This end segment serves four fingers of a cord-driven hand, so forty are made a year.

Take x from its hinge pin toward the tip, z toward the palm side. The fork it hinges in has a 6.8 mm slot, is 13.4 mm wide and 12 mm high, and reaches 6.2 mm past the 3 mm pin. The pin is fixed in the fork. The joint bends 60 degrees toward the palm and stops straight.

Two cords, 0.8 mm thick, come through the fork at z = ±3.6 and end in your part. They are tied there by hand. The closing cord pulls 59 N steadily and 176 N at stall. The opening cord winds on a smaller drum and pulls 216 N at stall; the two never pull hard at once.

A soft tip, 11.8 mm across and 14 mm long, starts at x = 13. Its wall is 1.6 mm, and a lip inside its mouth is 1.6 mm wide and 0.4 mm high. It must hold in use, hide the knots, and come off by hand when a cord is changed.

Knots and soft tip want the same place, so the segment ends in a core that serves both. It is 8.6 mm across and 12.4 mm long, which fills the tip, with a 7.8 mm neck for the tip's lip to snap into.

A slot 2.6 mm wide and 8 mm long opens the core on both sides. Across it, at x = 17.5, a 3 × 8 mm steel dowel is glued in, and both cords are tied round it. It bears on 2.7 mm of core a side: 216 / (2 × 2.7 × 3) = 13 MPa when the opening cord stalls, the harder pull of the two. The pull is toward the hinge, into solid material.

The tongue is 6.2 mm thick with a 3.2 mm running hole. It is round on the palm side and square on the back as a stop.

It is printed solid in PLA, lying on its back, so that layers run through tongue and core and don't cross the slender neck.

The part in build123d (millimetres):

```python
"""Finger distal."""

import functools
import math
from collections import namedtuple
from build123d import *

PLAY = 0.3  # between pieces that move on each other
CORD_D = 0.8
Knuckle = namedtuple("Knuckle", "width height tongue pin lever")  # lever: from the pin to each cord
LARGE, MEDIUM, SMALL = Knuckle(17, 15, 7.4, 16, 5), Knuckle(15, 13, 6.6, 14, 4.2), Knuckle(13.4, 12, 6.2, 12, 3.6)
Digit = namedtuple("Digit", "x y heading lengths knuckles")
DIGITS = {"thumb": Digit(65, -60, -44, (36, 24), (LARGE, MEDIUM)),
          "index": Digit(102, -39, -10, (44, 30, 13), (LARGE, MEDIUM, SMALL)),
          "middle": Digit(102, -11.5, -7, (44, 30, 13), (LARGE, MEDIUM, SMALL)),
          "ring": Digit(89, 14, 0, (36, 23, 13), (LARGE, MEDIUM, SMALL)),
          "little": Digit(71, 39, 8, (26, 19, 13), (MEDIUM, SMALL, SMALL))}
FINGER_TIP = (11.8, 14)
TIP_WALL, TIP_LIP = 1.6, (0.4, 1.6)  # of the silicone on its core; depth and width of the lip that holds it on
CORD_PIN_AT = 4.5
KNOT_SLOT = (2.6, 8)
PIN_D, PIN_SEAT, PIN_FREE = 3, 3.1, 3.2  # ISO 2338 dowels, glued in the fork and free in the tongue
CHANNEL_D = 2
TONGUE_MOUTH = 3.5
LIP_R, LIP_DROP = 2, 0.8  # the closing cord bends round a lip in each tongue, and its channel lies so much deeper there


def polar(r, angle):
    return r * math.cos(math.radians(angle)), r * math.sin(math.radians(angle))


def seat(at, out):
    """A location at a point, with its z axis along out."""
    return Location(Plane(at, z_dir=out))


def frame(at, x_dir, z_dir):
    return Location(Plane(at, x_dir=x_dir, z_dir=z_dir))


def spot(place, *xyz):
    return (place * Pos(*xyz)).position


def row_at(rows, x):
    """The row at x, on curves that pass through the given rows and never overshoot them."""
    k = max(0, min(len(rows) - 2, sum(r[0] <= x for r in rows) - 1))
    rate = lambda i: [(v - u) / (rows[i + 1][0] - rows[i][0]) for u, v in zip(rows[i], rows[i + 1])]
    slope = lambda i: [2 * p * q / (p + q) if p * q > 0 else 0 for p, q in zip(rate(max(i - 1, 0)), rate(min(i, len(rows) - 2)))]
    h = rows[k + 1][0] - rows[k][0]
    t = (x - rows[k][0]) / h
    return [(1 + 2 * t) * (1 - t) ** 2 * a + t * (1 - t) ** 2 * h * p + t * t * (3 - 2 * t) * b + t * t * (t - 1) * h * q
            for a, b, p, q in zip(rows[k], rows[k + 1], slope(k), slope(k + 1))]


def steps(a, b, most):
    n = max(1, math.ceil(abs(b - a) / most))
    return [a + (b - a) * k / n for k in range(n + 1)]


def reach(knuckle):
    """From a finger pin to the end of its fork or tongue."""
    return knuckle.height / 2 + 0.2


def channel_z(lever, side):
    """A cord's channel in a tongue or in the palm: side is 1 for the closing cord and -1 for the opening one."""
    return lever - LIP_DROP if side > 0 else -lever


X = Vector(1, 0, 0)
Z = Vector(0, 0, 1)
SIDES = (-1, 1)  # the tongue's two sides in y; for the cords, the opening and the closing one in z
CUT = Mode.SUBTRACT
UP = (Align.CENTER, Align.CENTER, Align.MIN)
FAR = (-400, 400)


def both(half):
    return -half, half


def sided(side, span):
    return side * span[0], side * span[1]


def block(x, y, z, mode=Mode.ADD):
    """A box between two values on each axis."""
    with Locations((sum(x) / 2, sum(y) / 2, sum(z) / 2)):
        Box(abs(x[1] - x[0]), abs(y[1] - y[0]), abs(z[1] - z[0]), mode=mode)


def rod(a, b, d, mode=Mode.ADD):
    """A cylinder from one point to another."""
    way = Vector(b) - Vector(a)
    with Locations(seat(a, way)):
        Cylinder(d / 2, way.length, align=UP, mode=mode)


def oval(x, y, z, b, h, above=2.0, below=None):
    """A section across x, 2 b wide and 2 h high; fullness 2 is an ellipse, 3 is full."""
    points, count = [], 24
    for k in range(count):
        c, s = polar(1, 360 * k / count - 90)
        n = above if s > 0 or below is None else below
        r = (abs(c) ** n + abs(s) ** n) ** (-1 / n)
        points.append(Vector(x, y + b * r * c, z + h * r * s))
    return Wire([Edge.make_spline(points, periodic=True, parameters=list(range(count + 1)))])


def joint_outline(knuckle):
    """Side view of a fork or tongue that points to +x: round on the palm side, square on the back, where it stops the straight finger."""
    r = reach(knuckle)
    with BuildSketch(Plane.XZ) as outline:
        Circle(r)
        Polygon((-r - 1, -r), (r, -r), (r, 0), (0, 0), (0, r), (-r - 1, r), align=None)
    return outline.sketch


@functools.cache
def joint_waste(knuckle, kind):
    """What is taken from a segment's end to leave a fork or a tongue."""
    r = reach(knuckle)
    with BuildPart() as waste:
        block((0.5, r + 2), both(knuckle.width), both(knuckle.height))
        extrude(joint_outline(knuckle), amount=knuckle.width, both=True, mode=CUT)
        if kind == "fork":
            block((-r - PLAY, r + 2), both(knuckle.tongue / 2 + PLAY), both(knuckle.height))
        else:
            for side in SIDES:
                block((-r - PLAY, r + 2), sided(side, (knuckle.tongue / 2, knuckle.width)), both(knuckle.height))
    return waste.part


@functools.cache
def tongue_ways(knuckle):
    """In a tongue: the groove round the hub that both cords run on, their channels, and the pin's hole."""
    r, closing = reach(knuckle), channel_z(knuckle.lever, 1)
    with BuildPart() as ways:
        block((-TONGUE_MOUTH, r + 1), both(CHANNEL_D / 2 + 0.1), both(r + 1))
        rod((0, -2, 0), (0, 2, 0), 2 * knuckle.lever - 1.2, CUT)
        block((-TONGUE_MOUTH, 0), both(2), both(knuckle.lever - CHANNEL_D / 2 - 0.2), CUT)
        rod((-r - 1, 0, -knuckle.lever), (0.5 - TONGUE_MOUTH, 0, -knuckle.lever), CHANNEL_D)
        with BuildLine(Plane.XZ):  # the closing cord's channel turns up round the lip, into the groove
            straight = Line((-r - 1, closing), (0.1 - TONGUE_MOUTH - LIP_R, closing))
            JernArc(straight @ 1, straight % 1, LIP_R + CHANNEL_D / 2, 90)
        with BuildSketch(Plane.YZ.offset(-r - 1)):
            with Locations((0, closing)):
                Circle(CHANNEL_D / 2)
        sweep()
        rod((0, -knuckle.tongue, 0), (0, knuckle.tongue, 0), PIN_FREE)
    return ways.part


def joint_end(place, knuckle, kind):
    with Locations(place):
        add(joint_waste(knuckle, kind), mode=CUT)
        if kind == "tongue":
            add(tongue_ways(knuckle), mode=CUT)
    if kind == "fork":
        rod(spot(place, 0, -knuckle.width, 0), spot(place, 0, knuckle.width, 0), PIN_SEAT, CUT)


def tip_core(d, length):
    """The hard core under a soft tip, along z, with a neck for the tip's lip."""
    r, (lip, neck), straight = d / 2 - TIP_WALL, TIP_LIP, length / 2
    with BuildPart() as core:
        with BuildSketch(Plane.XZ):
            with BuildLine():
                Polyline((0, length - TIP_WALL), (0, 0), (r - lip, 0), (r - lip, neck), (r, neck + lip), (r, straight))
                Spline((r, straight), (r * 0.7, straight + (straight - TIP_WALL) * 0.72), (0, length - TIP_WALL), tangents=[(0, 1), (-1, 0)])
            make_face()
        revolve(axis=Axis.Z)
    return core.part


digit = "index"
tip = FINGER_TIP

length, knuckle = DIGITS[digit].lengths[-1], DIGITS[digit].knuckles[-1]
r, (slot_w, slot_l), pin = reach(knuckle), KNOT_SLOT, length + CORD_PIN_AT
rows = [(-r - 1, knuckle.width / 2, knuckle.height / 2, 2.8), (0, knuckle.width / 2, knuckle.height / 2, 2.8),
        (length, tip[0] / 2, tip[0] / 2, 2)]
with BuildPart() as part:
    add(Solid.make_loft([oval(x, 0, 0, *row_at(rows, x)[1:]) for x in steps(-r - 1, length, 5)]))
    core = tip_core(*tip)
    with Locations(frame((length, 0, 0), Z, X)):
        add(core)
    joint_end(Rot(0, 0, 180), knuckle, "tongue")
    block((length, length + slot_l), both(slot_w / 2), FAR, CUT)
    rod((pin, -tip[0], 0), (pin, tip[0], 0), PIN_SEAT, CUT)
    for side in SIDES:
        rod((r + 0.5, 0, channel_z(knuckle.lever - 0.1, side)), (pin, 0, side * (PIN_D + CORD_D) / 2), CHANNEL_D + 0.1, CUT)

result = part.part
```
